At 20 m up, a hollow beam joins the two mast heads of a stacker crane, and this piece closes each of its ends. Heights count from the mast heads, widths from the centreline. The beam's side walls reach 190 out and start at 30; its roof is 400 wide with its top at 400. A fixed rail runs overhead along the centreline, a 10 mm thick leg whose lower edge is at 465. Rollers normally hold the crane to it within 0.5 mm, but if one breaks this piece must catch the rail against 1.8 kN sideways. It also carries a polyurethane buffer on an M12 stud at 300 high, and, at one of the two ends, a junction box on four M5 screws, at 135 and 185 left, 73 and 377 high. 120 a year.

Closing the beam and catching the rail can be one flat piece, so the plate simply continues upward as two horns. It is laser-cut from 12 mm S355 and welded to walls and roof; the M12 and M5 holes are tapped in it.

The horns reach 520, which overlaps the rail by 55. The slot between them is 40 wide, leaving 15 on each side of the leg, so they never touch while the rollers work. Its bottom is level with the roof, 65 below the rail.

Each horn widens from 50 at the tip to 100 at its root. With 1.8 kN at the very tip the root sees 1,800 × 120 / (12 × 100² / 6) = 11 MPa, so a broken roller does no damage here. A 260 × 110 window is cut low in the plate, below the buffer.

CAD program (build123d, mm):

```python
"""Top beam end."""

from build123d import *

def both(*sizes):
    return [side * size for size in sizes for side in (1, -1)]


def grid(us, vs):
    return [(u, v) for u in us for v in vs]


FLANGE_T = 30
BEAM_W = 400
BEAM_T = 12
HEAD_TOP = 390
HEAD_T = 10
HORN_X, HORN_TOP = 20, 520  # steel horns catch the top rail if a roller fails
HEAD_PAD_Z = 300
HEAD_BOX_AT = (-160, 225)
HEAD_BOX_SCREWS = grid(both(25), both(152))


def polygon(*corners):
    with BuildSketch(mode=Mode.PRIVATE) as sketch:
        Polygon(*corners, align=None)
    return sketch.sketch


def symmetric(*right_half):
    return polygon(*right_half, *[(-u, v) for u, v in reversed(right_half)])


def rectangle(u0, u1, v0, v1, radius=0):
    with BuildSketch(mode=Mode.PRIVATE) as sketch:
        with Locations(((u0 + u1) / 2, (v0 + v1) / 2)):
            Rectangle(abs(u1 - u0), abs(v1 - v0))
        if radius:
            fillet(sketch.vertices(), radius)
    return sketch.sketch


def centred(width, height, radius=0, at=(0, 0)):
    return rectangle(at[0] - width / 2, at[0] + width / 2, at[1] - height / 2, at[1] + height / 2, radius)


def slab(sketch, thickness, z=0, mode=Mode.ADD):
    extrude(Pos(0, 0, z) * sketch, thickness, dir=(0, 0, 1), mode=mode)


def window(sketch, thickness, z=0):
    slab(sketch, thickness, z, Mode.SUBTRACT)


def holes(diameter, spots=((0, 0),), plane=Plane.XY):
    """Through holes; one at a thread's major diameter is tapped."""
    with Locations(*[plane.location * Pos(u, v) for u, v in spots]):
        Hole(diameter / 2)


def around(spot, pattern):
    return [(spot[0] + u, spot[1] + v) for u, v in pattern]


with BuildPart() as piece:
    roof = HEAD_TOP + HEAD_T
    slab(symmetric((BEAM_W / 2, FLANGE_T), (BEAM_W / 2, roof), (HORN_X + 100, roof), (HORN_X + 50, HORN_TOP), (HORN_X, HORN_TOP), (HORN_X, roof)), BEAM_T)
    window(centred(260, 110, 20, (0, 140)), BEAM_T)
    holes(12, [(0, HEAD_PAD_Z)])
    holes(5, around(HEAD_BOX_AT, HEAD_BOX_SCREWS))

result = piece.part
```
